A toy robot needs a cross piece at its tail. It keeps the two side plates apart, holds loops of servo lead in the bay ahead of it, and lets children pin toy bricks on the back.

The side plates' inner faces are 55 mm apart and each is 2.7 mm thick. Each has an upright slot, 3 x 8.8 mm. Take the middle of the line between the two slots as datum. You have 12 mm of height above it and 15 mm below. The brick pins are 4.8 mm in diameter on an 8 mm grid; we want two, level with the datum, 8 mm either side. Pushing bricks on loads the pair with 20 N. The robot is used indoors, and we build 20,000 a year.

Spacing two plates and offering two holes is a job for a flat piece. I use extruded 2.7 mm acrylic, which enters the 3 mm slots with 0.3 mm to spare, and cut it by laser. Sheet varies, so it is gauged before cutting: 2.55 to 2.85 mm passes, and the thickest still leaves 0.15 mm.

The body is 55 x 19.5 mm with 2 mm corners, and its ends are the shoulders that set the side plates' distance. An 8.5 mm high tab at each end brings the span to 63 mm, so the tabs stand 1.3 mm proud outside. Their tips are chamfered 0.8 mm for a child's aim.

The brick holes are 4.8 mm, 16 mm apart. With 10 N on each, the moment at a hole is 10 x 19.5 = 195 N mm. The 14.7 mm of height left there gives 17.9 mm³, so the stress is 11 MPa. At its edge the hole raises this about 1.7 times, to 19 MPa, or 21 MPa in the thinnest sheet. Acrylic breaks near 70 MPa, so the plate holds.

The model, in CadQuery:

```python
"""Back plate, lying flat: y is the robot's up and z its rear. The origin is on the front face, 1.35 mm ahead of the datum between the slots."""

import cadquery as cq

PLATE_T = 2.7
INNER_W = 55
TAB_PROUD = 1.3
CORNER_R = 2
TAB_LEAD_IN = 0.8
BACK_H = 19.5
BACK_TAB = 8.5
BRICK_HOLE, BRICK_PITCH = 4.8, 8  # toy-brick pins on their 8 mm grid
SIDE_X = INNER_W / 2
OUTER_X = SIDE_X + PLATE_T
TAB_SPAN = 2 * (OUTER_X + TAB_PROUD)

tabs = (
    cq.Workplane("XY")
    .box(TAB_SPAN, BACK_TAB, PLATE_T, centered=(True, True, False))
    .edges("|Z")
    .chamfer(TAB_LEAD_IN)
)

plate = (
    cq.Workplane("XY")
    .box(INNER_W, BACK_H, PLATE_T, centered=(True, True, False))
    .edges("|Z")
    .fillet(CORNER_R)
    .union(tabs)
    .faces(">Z")
    .workplane(origin=(0, 0, PLATE_T))
    .pushPoints([(-BRICK_PITCH, 0), (BRICK_PITCH, 0)])
    .hole(BRICK_HOLE)
)

result = plate
```
